Bearing for the outer joint of an artificial finger, 500 a year.

A fork straddles a thin-walled aluminium tube. The fork carries a ground steel axle, 2.99 mm across, and its cheeks stand 12.9 mm apart. The tube is 11 mm wide there and has a reamed 4.5 mm hole through both walls, each about 0.7 mm thick. A plastic lid inside the tube has a 4.6 mm hole on the same line and must be held in place by your piece.

The joint swings through some 115 degrees at each grip. In the worst overload two link rods press the axle sideways with 440 N in all. The fork must not rub on the tube's aluminium. To change the motor, a technician has to get the lid out and put everything back.

Two short bushes would each sit in 0.7 mm of wall, hardly enough to keep them square, and would leave the lid loose. One sleeve right through lines itself up in both walls and pins the lid on the way.

It is phosphor bronze, turned and ground: 4.52 mm outside, for a light press in the 4.5 mm holes, and 3.02 mm inside for the axle. Over its length the overload is 440 / (3 x 12.8) = 11 MPa, low for greased bronze. On the tube's walls it is 220 / (4.5 x 0.7) = 70 MPa, which strong aluminium bears.

The sleeve is 12.82 mm long. It stands 0.9 mm out of the tube on each side, so the fork runs on bronze with 0.08 mm of play.

Both ends have a 0.3 mm chamfer outside, so it can be pressed in and out from either side. The thin wall allows only 0.15 mm at the bore.

CAD program (CadQuery, mm):

```python
"""Middle sleeve. One bearing through both walls of the tube; it pins the lid, and is pressed out to change the motor."""

import cadquery as cq

LEAD_IN, SMALL_LEAD_IN = 0.3, 0.15  # chamfers at both ends: outside, and at the bore
RUNNING_BORE = 3.02
BUSH_D = 4.5
PRESS_FIT, THRUST_PLAY = 0.02, 0.04  # the sleeve stands proud of the tube, so that the fork runs on it and not on aluminium
ROD_GAP_HALF = 6.45

half = ROD_GAP_HALF - THRUST_PLAY
sleeve = (
    cq.Workplane("XY")
    .circle((BUSH_D + PRESS_FIT) / 2)
    .extrude(half, both=True)
    .faces("|Z")
    .edges()
    .chamfer(LEAD_IN)
    .faces(">Z")
    .workplane(origin=(0, 0, half))
    .hole(RUNNING_BORE)
    .faces("|Z")
    .edges(cq.selectors.RadiusNthSelector(0))
    .chamfer(SMALL_LEAD_IN)
)

result = sleeve
```
